The upper deck of our quadcopter carries the battery and closes the body. With the frame's centre as datum, x sideways and y rearward, it sits on eight pillars at x ±15.25 and y -71, -25, 25 and 62, held by M3 screws with 5.7 mm heads.

Battery and action camera press on it with up to 49 N at full throttle. Straps 15 mm wide go round it and mustn't creep along. The battery lead has to get down into the body, and wires at the tail need tying.

At the nose, a camera with an 18 mm lens tilts upward between two uprights. Each upright has tabs 6 mm long and 1.5 thick at x ±15, y -61.75 and -45.25. Keep 8 mm from the 178 mm propellers centred at ±115.7, ±95.4. It lives outdoors, we build 3,000 a year, and fibre laminates are out.

With 49 N midway between pillars 50 mm apart, the deck sees 49 x 50 / 4 = 610 N mm. Beside a window 20 mm of plate is left, so 2 mm of 7075-T6 carries 46 MPa, far below yield.

Routing from sheet suits the outline, which does several jobs. The nose is a fork, about 21 mm wide inside and 20 mm deep, so the lens can look up. Its outer corners are rounded to 4 mm and stay 10 mm from the propellers.

Behind the pillars at y -25 the deck narrows to 33.5 mm. At that width the screw holes at y 25 would break through the edge, so it bulges to 36.5 mm there and at the tail. These bulges, with a small one at y 0, also keep the straps in place.

Four 13.5 mm windows save mass and pass the battery lead. Four slots at the tail take cable ties. Tab slots are 6.2 x 1.7 mm with dog-bone ends.

CAD program (CadQuery, mm):

```python
"""Top plate. The upper deck, forked at the nose so that the camera can look up."""

import cadquery as cq

TOP_T = 2
CAMERA_T = 1.5
M3_CLEAR = 3.2
STANDOFF_X = 15.25
NOSE_Y, MIDDLE_Y, TAIL_Y = -71, 25, 62
BODY_HALF = 18.25
BODY_TAIL_Y = 65
TAIL_R = 3
BLEND_R = 2
WINDOW_R = 1.6
TOP_HALF = 16.75
TOP_FRONT_HALF = 17.9
TOP_STEP_Y = -21
FORK_OUTER, FORK_TIP_INNER, FORK_ROOT_INNER = 19.5, 11, 10.3
FORK_TIP_Y, FORK_STEP_Y, FORK_ROOT_Y = -75, -58, -54.5
FORK_TIP_R, FORK_ROOT_R = 4, 4.5
STEP_RUN = 2.5
EAR_FLAT = 4
STRAP_STOP_FLAT = 1.6
TAIL_EAR_Y = 56
TOP_WINDOW = 13.5
TOP_WINDOW_YS = (-38, -7, 12.25, 38)
TIE_SLOT_L, TIE_SLOT_W, TIE_SLOT_X, TIE_SLOT_YS = 5.2, 2.4, 5, (50, 57)
CAMERA_ROOM = 28.5
CAMERA_X = (CAMERA_ROOM + CAMERA_T) / 2
CAMERA_Y = -53.5
TAB_L, TAB_PITCH = 6, 16.5
TAB_PLAY = 0.2  # in all, along the slot and across it, with room for thick sheet and the anodising
TAB_SLOT_L, TAB_SLOT_W = TAB_L + TAB_PLAY, CAMERA_T + TAB_PLAY
DOG_BONE_L, DOG_BONE_W = 2.8, 1.6  # the cutter runs across each end of a slot, and leaves that end flat for the tab


def both_sides(x, *ys):
    return [(side * x, y) for y in ys for side in (1, -1)]


def symmetric(corners):
    """All corners (x, y, radius) of an outline, from those on one side of the centre line."""
    return [*corners, *[(-x, y, r) for x, y, r in reversed(corners)]]


def rounded_outline(corners):
    points = [(x, y) for x, y, _ in corners]
    outline = cq.Sketch().polygon([*points, points[0]])
    for x, y, radius in corners:
        outline = outline.reset().vertices(cq.selectors.NearestToPointSelector((x, y, 0))).fillet(radius)
    return outline.reset()


def cut_tab_slots(body, places):
    """Close slots for the camera plates' tabs, along Y, with a dog bone at each end."""
    length = TAB_SLOT_L - DOG_BONE_W
    ends = [(x, y + end * length / 2) for x, y in places for end in (-1, 1)]
    return (
        body.pushPoints(places).rect(TAB_SLOT_W, length).cutBlind(TOP_T)
        .pushPoints(ends).slot2D(DOG_BONE_L, DOG_BONE_W).cutBlind(TOP_T)
    )


END_STANDOFFS = both_sides(STANDOFF_X, NOSE_Y, TAIL_Y)
MIDDLE_STANDOFFS = both_sides(STANDOFF_X, -MIDDLE_Y, MIDDLE_Y)
STANDOFFS = END_STANDOFFS + MIDDLE_STANDOFFS


def ear(y, flat):
    """A bulge of the edge: round a screw, or as a stop for the battery straps."""
    return [(TOP_HALF, y - flat / 2 - STEP_RUN, BLEND_R), (BODY_HALF, y - flat / 2, BLEND_R),
            (BODY_HALF, y + flat / 2, BLEND_R), (TOP_HALF, y + flat / 2 + STEP_RUN, BLEND_R)]


side = [(FORK_ROOT_INNER, FORK_ROOT_Y, FORK_ROOT_R), (FORK_TIP_INNER, FORK_TIP_Y, FORK_TIP_R),
        (FORK_OUTER, FORK_TIP_Y, FORK_TIP_R), (FORK_OUTER, FORK_STEP_Y - STEP_RUN, BLEND_R),
        (TOP_FRONT_HALF, FORK_STEP_Y, BLEND_R), (BODY_HALF, TOP_STEP_Y - STEP_RUN, BLEND_R),
        (TOP_HALF, TOP_STEP_Y, BLEND_R), *ear(0, STRAP_STOP_FLAT), *ear(MIDDLE_Y, EAR_FLAT),
        (TOP_HALF, TAIL_EAR_Y - STEP_RUN, BLEND_R), (BODY_HALF, TAIL_EAR_Y, BLEND_R), (BODY_HALF, BODY_TAIL_Y, TAIL_R)]
windows = (
    cq.Workplane("XY")
    .pushPoints([(0, y) for y in TOP_WINDOW_YS])
    .rect(TOP_WINDOW, TOP_WINDOW)
    .extrude(TOP_T)
    .edges("|Z")
    .fillet(WINDOW_R)
)

plate = (
    cq.Workplane("XY")
    .placeSketch(rounded_outline(symmetric(side)))
    .extrude(TOP_T)
    .cut(windows)
    .pushPoints(both_sides(TIE_SLOT_X, *TIE_SLOT_YS))
    .slot2D(TIE_SLOT_L, TIE_SLOT_W, 90)
    .cutBlind(TOP_T)
)
plate = cut_tab_slots(plate, both_sides(CAMERA_X, CAMERA_Y - TAB_PITCH / 2, CAMERA_Y + TAB_PITCH / 2))
plate = plate.pushPoints(STANDOFFS).circle(M3_CLEAR / 2).cutBlind(TOP_T)

result = plate
```
